We need a visible fixing for the window surround of a radio, four to a set, 12,000 a year. It goes in from the front and is tightened from behind, where the fitter can't reach round to hold the head.

Behind the head it passes, in this order from the front: a polished brass strip 1 mm thick and 16 mm wide; a phenolic bar 11 mm thick; cloth, 0.5 mm; plywood, 9 mm. Strip and phenolic have a 4.7 mm square hole with 0.6 mm corners; cloth and plywood have a round 4.5 mm hole. On the back come a 0.8 mm washer, a 0.5 mm spring washer and an M4 nut 3.2 mm high, tightened to 0.5 N m.

The surround's wall stands 7.5 mm from the hole's centre at the strip's face. The head is handled and dusted, so it needs no sharp edge.

The stack from the strip's face to the back of the nut is 1 + 11 + 0.5 + 9 + 1.3 + 3.2 = 26 mm. I make the shank 28 mm, so 2 mm shows past the nut.

To stop it turning, there is a 4.4 mm square neck under the head, 3 mm long. It fills the strip's hole and goes 2 mm into the phenolic. Across its rounded corners it measures about 5.6 mm, so it can't turn in a 4.7 mm square.

The head is a low dome, 12 mm across and 4.5 mm high. It covers the square hole and stays 1.5 mm clear of the wall.

The material is brass, to match the strip. At 12,000 a year I have it cold-headed from wire, which forms dome and neck without cutting, and the M4 thread is rolled. The wire must be thicker than the shank: the dome holds about 316 mm³, which is 33 mm of the 3.5 mm wire that suits the thread, or over nine diameters, and two blows gather only about four and a half. From 5 mm wire it takes 16 mm, or 3.2 diameters, and the shank is extruded down to 3.5 mm in a closed die before rolling. At 0.5 N m the pull is roughly 500 / (0.2 × 4) = 625 N, or about 70 MPa in the thread.

The model, in CadQuery:

```python
"""Stud."""

import cadquery as cq

STUD_D = 12
STUD_H = 4.5
STUD_L = 28
NECK = (4.4, 4.4, 0.8)
NECK_L = 3

# domed head: the sphere is centred on the axis and meets the rim at z = 0.5
rise = STUD_H - 0.5
dome_r = ((STUD_D / 2) ** 2 + rise**2) / (2 * rise)
dome_mid = (STUD_D / 4, STUD_H - dome_r + (dome_r**2 - (STUD_D / 4) ** 2) ** 0.5)

stud = (
    cq.Workplane("XZ")
    .moveTo(0, STUD_H)
    .lineTo(0, -STUD_L)
    .lineTo(2, -STUD_L)  # M4
    .lineTo(2, 0)
    .lineTo(STUD_D / 2, 0)
    .lineTo(STUD_D / 2, 0.5)
    .threePointArc(dome_mid, (0, STUD_H))
    .close()
    .revolve(360, (0, 0, 0), (0, 1, 0))
)

neck = (
    cq.Workplane("XY")
    .rect(NECK[0], NECK[1])
    .extrude(-NECK_L)
    .edges("|Z")
    .fillet(NECK[2])
)

result = stud.union(neck)
```
